Middle body of a 40 mm square servo motor. It holds the stator and passes 21 W of heat to the front flange. Lengths run from its front end, x and y from the shaft axis.
- Ends 39 mm apart; M4 screws with 7 mm heads pass down the corners on a 46 mm circle.
- Stator: 36.05 ±0.035 diameter, from 7.5 to 27.5. Board behind it: 34.6 diameter, to 33.2.
- Clocking dowel, 2 x 4, at 9 on the -x side; 0.48 N m.
- Spigots 3.2 long: front 35.97, rear 33.97.
- M2.5 screws: front (10.5, -17.3) and its quarter turns; rear (±10.5, ±17.3).
- M2 screws, rear: (-16.6, ±9.5), (16.9, ±9).
- Cable box, 39 x 23, on -x: M2 at 11, y ±9.3, and 35.7, y ±7.5.
- Under it: M2.5 earth screw at 13.5, y 1, entering 2.9; three 1.3 mm leads at 34.4, pitch 2.5.
- 10,000 a year.

The M4 heads come within 19.5 mm of the axis and the stator reaches 18, so the wall at the corner flutes can only be about 1.4 mm. An extrusion in 6061-T6 holds that wall over the full 39 mm, where a casting would lose some of it to draft.

Both bores are cut in one chucking, so the rear spigot runs true to the stator. The stator seat is 36 H6, a 0.05 shrink fit. Heating by 150 K opens it by 36 x 150 x 23e-6 = 0.12 mm, enough to slide the stator in. Over both tolerances the fit runs from 0.085 tight to 0.001 loose, and with the motor 50 K warmer it is 36 x 50 x 11e-6 = 0.02 mm looser still. The shrink alone therefore doesn't hold every stator, and each goes in wetted with high-strength retaining compound for 180 C. A shoulder with a flat 0.25 wide stops it at 27.5, and the bore behind is 35.2, clear of the board.

The cable box sits on a pad 1.5 proud. That makes the wall over the stator 3.5 mm, so the earth screw gets its 2.9 mm of thread without touching the laminations. One slot, 7.4 x 3.2, lets out all three leads. The end holes for M2.5 are tapped 7 deep.

The model, in CadQuery:

```python
"""Stator housing. z runs rearward along the shaft, and the front end lies at z = 14: take 14 off z for the brief's lengths."""

import cadquery as cq

FRAME = 40
FLUTE_AT, FLUTE_R, EDGE_R = 12.6, 3.8, 1  # the corner flutes clear the heads of M4 cap screws
HOUSING_FROM = 14
HOUSING_TO = 53
LEAD_IN = 0.3
M2 = 2
M2_5 = 2.5
PITCH = {M2: 0.4, M2_5: 0.45}
TIE_X, TIE_Y = 10.5, 17.3
BODY_SCREWS = [(TIE_X, -TIE_Y), (TIE_Y, TIE_X), (-TIE_X, TIE_Y), (-TIE_Y, -TIE_X)]  # one to a side
COVER_SCREWS = [(i * TIE_X, j * TIE_Y) for j in (-1, 1) for i in (-1, 1)]
SHIELD_SCREWS = [(x, j * y) for j in (-1, 1) for x, y in ((-16.6, 9.5), (16.9, 9))]  # uneven, so that shield and cover fit one way only
TIE_THREAD = 7
SHIELD_THREAD = 4
POWER_THREAD = 3
SHEET = 0.5
SHEETS = 40
STACK, STACK_FROM = SHEET * SHEETS, 21.5  # each stack is gauged to 20 +-0.25; the insulation on its front end stays 1.3 clear of the front spigot's rim
STACK_TO = STACK_FROM + STACK
STATOR_D = 36
STOP_D, STOP_LEAD_IN, STOP_TO = 35.2, 0.15, 48  # the bore behind the stator's shoulder
DOWEL = (2, 4)
DOWEL_Z = 23
POST_H = 4.9
RING_T = 0.8
RING_Z = STACK_TO + POST_H
LEAD_H = 1.2
LEAD_Z = RING_Z + RING_T + LEAD_H
SHIELD_D = 34
PAD_W, PAD_H = 23, 1.5
PAD_X = FRAME / 2 + PAD_H
POWER_Z = (HOUSING_TO + HOUSING_FROM) / 2
POWER_SCREW_ROWS = [(25, 9.3), (49.7, 7.5)]  # z and y
POWER_SCREWS = [(z - POWER_Z, j * y) for z, y in POWER_SCREW_ROWS for j in (-1, 1)]
WINDOW_LENGTH, WINDOW_W = 3.2, 7.4
EARTH_Z = 27.5
EARTH_Y = 1


def side(x, z=0):
    """A plane on the outlets' side, facing outward; its x runs rearward along the shaft."""
    return cq.Plane(origin=(-x, 0, z), xDir=(0, 0, 1), normal=(-1, 0, 0))


def turned(*points):
    """A half section through (diameter, z) points, revolved about z."""
    return (
        cq.Workplane("XZ")
        .polyline([(d / 2, z) for d, z in points])
        .close()
        .revolve(360, (0, 0, 0), (0, 1, 0))
    )


def make_tapped_hole(d, depth):
    """A blind tapped hole below z = 0, drilled 1.5 pitches deeper."""
    core, drilled = d - PITCH[d], depth + 1.5 * PITCH[d]
    return turned((0, 0), (d, 0), (d, -depth), (core, -depth), (core, -drilled), (0, -drilled - 0.18 * core))


def tapped_holes(plane, points, d, depth):
    """Tapped holes that go down from the plane at the given points."""
    hole = make_tapped_hole(d, depth).val()
    return cq.Workplane(plane).pushPoints(points).eachpoint(lambda loc: hole.moved(loc), True)


def make_body(z, length):
    """The square with four corner flutes."""
    flutes = (
        cq.Workplane("XY", origin=(0, 0, z))
        .rarray(2 * FLUTE_AT + FRAME / 2, 2 * FLUTE_AT + FRAME / 2, 2, 2)
        .rect(FRAME / 2, FRAME / 2)
        .extrude(length)
        .edges("|Z")
        .fillet(FLUTE_R)
    )
    return (
        cq.Workplane("XY", origin=(0, 0, z))
        .rect(FRAME, FRAME)
        .extrude(length)
        .cut(flutes)
        .edges("|Z")
        .filter(lambda e: max(abs(e.Center().x), abs(e.Center().y)) > FRAME / 2 - 0.01)
        .fillet(EDGE_R)
    )


def stator_stop():
    """Section points of the stator's shoulder, the room for the connection ring, and the cone down to the shield's seat."""
    return [(STATOR_D, STACK_TO), (STOP_D + 2 * STOP_LEAD_IN, STACK_TO), (STOP_D, STACK_TO + STOP_LEAD_IN), (STOP_D, STOP_TO), (SHIELD_D, STOP_TO + (STOP_D - SHIELD_D) / 2)]


# the extrusion's outside, with the pad for the power outlet
pad = (
    cq.Workplane("XY", origin=(-FRAME / 2, 0, HOUSING_FROM))
    .rect(2 * PAD_H, PAD_W)
    .extrude(HOUSING_TO - HOUSING_FROM)
    .edges("|Z")
    .fillet(0.4)
)
housing = make_body(HOUSING_FROM, HOUSING_TO - HOUSING_FROM).union(pad)

# stator seat, its shoulder, and the rear shield's seat
housing = housing.cut(
    turned((0, HOUSING_FROM), (STATOR_D + 2 * LEAD_IN, HOUSING_FROM), (STATOR_D, HOUSING_FROM + LEAD_IN), *stator_stop(),
           (SHIELD_D, HOUSING_TO - LEAD_IN), (SHIELD_D + 2 * LEAD_IN, HOUSING_TO), (0, HOUSING_TO))
)

# tapped holes in both ends
front = cq.Plane(origin=(0, 0, HOUSING_FROM), xDir=(1, 0, 0), normal=(0, 0, -1))  # its y runs along -y
rear = cq.Plane(origin=(0, 0, HOUSING_TO), xDir=(1, 0, 0), normal=(0, 0, 1))
housing = (
    housing
    .cut(tapped_holes(front, [(x, -y) for x, y in BODY_SCREWS], M2_5, TIE_THREAD))
    .cut(tapped_holes(rear, COVER_SCREWS, M2_5, TIE_THREAD))
    .cut(tapped_holes(rear, SHIELD_SCREWS, M2, SHIELD_THREAD))
)

# lead window, earth hole and dowel hole under the outlet, and the outlet's blind holes
outlet_holes = (
    cq.Workplane(side(PAD_X))
    .pushPoints([(LEAD_Z, 0)])
    .slot2D(WINDOW_W, WINDOW_LENGTH, 90)
    .pushPoints([(EARTH_Z, EARTH_Y)])
    .circle(M2_5 / 2)
    .pushPoints([(DOWEL_Z, 0)])
    .circle(DOWEL[0] / 2)
    .extrude(-PAD_X / 2)
)
housing = housing.cut(outlet_holes).cut(tapped_holes(side(PAD_X, POWER_Z), POWER_SCREWS, M2, POWER_THREAD))

result = housing
```
